Floor of an eight-arm spraying drone's hub. Datum: hub centre, x forward.

M3: arm clamps at radius 119 and 161, 19.5 either side of arm lines at 22.5° and every 45° on; dome posts at radius 169, at 0, 90, 180 and 270°; circuit board posts, 8 mm high, at radius 66, at 45° and every 90° on; stays (0, ±145); battery sockets (−86 and −68, ±39); fuse (40, ±28). M4: leg sockets, 14 mm squares round (±128, ±100.2). M6 aerials: (0, ±128). Grommets for 12 mm holes: (140, 0), (−150, 0), (−208, 0), (0, ±20). Compass mast, kept far from the power leads: (−228, 0), a 12 mm stub with flats 8.2 apart, facing fore and aft.

The dome's foam gasket, radius 176.5 to 184, lies on top. Each arm lifts 62 N at radius 650; its clamp is bolted between this plate and a second one 36 mm above, which shares the bending. Some water will get in. 150 a year.

Nearly everything here is a hole in the right place, so a flat plate cut by laser gives all of them in one setting with no tooling. I use 2 mm aluminium 6061-T6, anodised black.

The outline is a circle of 184 mm radius, the gasket's outer edge. A tail 56 mm wide runs back to the compass mast, with 28 mm radii where it leaves the circle, since a sharp corner there would crack as the mast shakes. The mast's hole has two flats, 8.4 mm apart, so the compass can't turn.

An arm's lift makes 62 × 510 = 31.6 N m at its clamp; over bolts 42 mm apart that is 750 N a pair, or 375 N at each hole. Bolt holes have clearance, 3.4 mm for M3 and 4.5 mm for M4, so that legs and arms go on without forcing. Four 6 mm drains sit at radius 172, just inside the gasket. Surface tension holds up 4 × 0.072 / (9810 × 0.006) = 0.005 m of water in such a hole; 2 mm of that is the plate's own thickness, so no more than about 3 mm stands on the plate, and the circuit board is 8 mm up. Drains of 2.5 mm would hold up 12 mm, and the 10 mm left on the plate would reach the board.

The part in CadQuery (millimetres):

```python
"""Lower plate."""

from math import cos, radians, sin, tan
import cadquery as cq

M3_CLEAR = 3.4
M4_CLEAR = 4.5
M6_CLEAR = 6.6
SLIP = 0.1  # gap on each side of the mast's stub in its hole
ARMS = 8
ARM_Z = 560
ARM_ANGLES = [(k + 0.5) * 360 / ARMS for k in range(ARMS)]
SADDLE_H = 18
SADDLE_BOLTS = [(x, y) for x in (-21, 21) for y in (-19.5, 19.5)]
HUB_SADDLE_R = 140
PLATE_T = 2
LOWER_R = 184
LOWER_TOP = ARM_Z - SADDLE_H
LOWER_UNDER = LOWER_TOP - PLATE_T
POST_R = 169
POST_ANGLES = [0, 90, 180, 270]
GROMMET_HOLE, GROMMETS = 12, [(140, 0), (-150, 0), (-208, 0)]  # one for the pump's leads, two for the antenna's
INLET_X = -94
INLET_SCREWS = (8, 26)
FUSE_X = 40
FUSE_SCREW_Y = 28
MAIN_Y = 20
AERIAL_Y = 128
WEEP_D, WEEP_R = 6, 172  # drains, too wide for surface tension to hold water up to the circuit board
POWER_POST_R = 66
POWER_POSTS = [(POWER_POST_R * cos(radians(a)), POWER_POST_R * sin(radians(a))) for a in (45, 135, 225, 315)]
MAST_X = -228
TAIL_W = 56
KEY_D = 12
KEY_FLATS = 8.2
TRACK = 374
LEG_X = 128
LEG_LEAN = 13
SKID_Z = 164
SOCKET_SCREWS = [(x, y) for x in (-7, 7) for y in (-7, 7)]
PACK_Y = 39
STAY_HUB_Y = 145


def leg_y(z):
    """Half the distance between the legs' axes at height z."""
    return TRACK / 2 - (z - SKID_Z) * tan(radians(LEG_LEAN))


def polar(radius, angle, side=0):
    return (radius * cos(radians(angle)) - side * sin(radians(angle)), radius * sin(radians(angle)) + side * cos(radians(angle)))


HUB_BOLTS = [polar(HUB_SADDLE_R + x, a, y) for a in ARM_ANGLES for x, y in SADDLE_BOLTS]
POSTS = [polar(POST_R, a) for a in POST_ANGLES]
CORNERS = [(sx, sy) for sy in (-1, 1) for sx in (-1, 1)]
LEG_SCREWS = [(sx * LEG_X + x, sy * leg_y(LOWER_UNDER) + y) for sx, sy in CORNERS for x, y in SOCKET_SCREWS]
INLET_HOLES = [(INLET_X + x, s * PACK_Y) for s in (-1, 1) for x in INLET_SCREWS]
FUSE_HOLES, MAINS, AERIALS = ([(x, s * y) for s in (-1, 1)] for x, y in ((FUSE_X, FUSE_SCREW_Y), (0, MAIN_Y), (0, AERIAL_Y)))


def key_hole():
    flats = cq.Workplane("XY").rect(KEY_FLATS + 2 * SLIP, 2 * KEY_D).extrude(PLATE_T)
    return cq.Workplane("XY").circle(KEY_D / 2 + SLIP).extrude(PLATE_T).intersect(flats)


outline = (
    cq.Workplane("XY")
    .circle(LOWER_R)
    .extrude(PLATE_T)
    .pushPoints([(-LOWER_R, 0)])
    .slot2D(2 * (-MAST_X - LOWER_R) + TAIL_W, TAIL_W)
    .extrude(PLATE_T)
    .edges("|Z")
    .filter(lambda e: abs(e.Center().y) > 1 and MAST_X + 1 < e.Center().x < 0)
    .fillet(TAIL_W / 2)
)

plate = (
    outline.faces(">Z")
    .workplane(origin=(0, 0, 0))
    .pushPoints(HUB_BOLTS + POSTS + POWER_POSTS + [(0, s * STAY_HUB_Y) for s in (-1, 1)] + INLET_HOLES + FUSE_HOLES)
    .hole(M3_CLEAR)
    .pushPoints(LEG_SCREWS)
    .hole(M4_CLEAR)
    .pushPoints(GROMMETS + MAINS)
    .hole(GROMMET_HOLE)
    .pushPoints(AERIALS)
    .hole(M6_CLEAR)
    .polarArray(WEEP_R, 45, 360, 4)
    .hole(WEEP_D)
    .cut(key_hole().translate((MAST_X, 0, 0)))
)

result = plate
```
